A camera on top of a robot's mast has a 6 mm lead that drops through a sheet disc. The lead must hang straight down from there without touching the clear optical tube beside it, and the disc's cut edge must not chafe it. We need one guide a year, for indoor use.

Datum: underside of the disc, at the centre of the lead's hole.
- The disc is 2 mm thick, and the hole is 20 mm across.
- Two screw holes for 2.9 mm self-tapping screws, 9.5 mm long, lie 14.5 mm to each side. The screws come from above.
- The tube is 60 mm across, and its axis is 79 mm away.

The lead already has its 19 mm plug on, so it can't be threaded through a small hole. It must come out again without cutting. The load is the hanging lead, under 1 N.

Since the plug stays on, the guide has to open sideways. I give it a 6 mm channel from top to bottom with a slit 5 mm wide at the back. The soft lead is pressed through the slit and then stays put. The channel is 32 mm long, so the lead leaves it pointing straight down.

A collar of 19.4 mm fills the 20 mm hole once the plug has passed. It stands 1 mm above the disc, so the lead never meets the sheet's edge.

The body under the disc is 38 x 24 mm, wide enough for the two screws beside the collar. They cut their own threads in 2.3 mm holes, 10 mm deep, so no inserts are needed. At the bottom, an 8 mm thick lip widens to 48 mm.

A single piece with collar, long channel and side slit prints well in nylon powder without supports or tooling. PA12 is tough enough for self-tapping screws, and I dye it black.

The model, in FreeCAD:

```python
"""Lead guide. Hangs under the disc, grips the top camera's lead and keeps it off the tube."""

import FreeCAD as App
import Part
from FreeCAD import Vector

BOTH = (1, -1)
DOWN = Vector(0, 0, -1)
disc_t = 2
guide_screws, lead_d, lead_hole = [(s * 14.5, 0) for s in BOTH], 6, 20  # the hole in the disc passes the lead's plug


def block(x0, x1, y0, y1, z0, z1):
    return Part.makeBox(x1 - x0, y1 - y0, z1 - z0, Vector(x0, y0, z0))


def round_corners(box, r):
    """Rounds the upright edges of a box."""
    return box.makeFillet(r, [e for e in box.Edges if e.BoundBox.ZLength > 1])


body = round_corners(block(-19, 19, -12, 12, -21, 0), 3)
foot = round_corners(block(-19, 29, -12, 12, -29, -21), 3)
bush = Part.makeCylinder((lead_hole - 0.6) / 2, disc_t + 1)  # bushes the hole in the disc
guide = body.fuse(foot).removeSplitter().fuse(bush)

guide = guide.cut(Part.makeCylinder(lead_d / 2, 32, Vector(0, 0, disc_t + 1), DOWN))
guide = guide.cut(block(0.5 - lead_d / 2, lead_d / 2 - 0.5, 0, 12, -29, disc_t + 1))  # the lead is pressed in from behind
for x, y in guide_screws:
    guide = guide.cut(Part.makeCylinder(2.3 / 2, 10, Vector(x, y, 0), DOWN))

result = guide.removeSplitter()
Part.show(result)
```
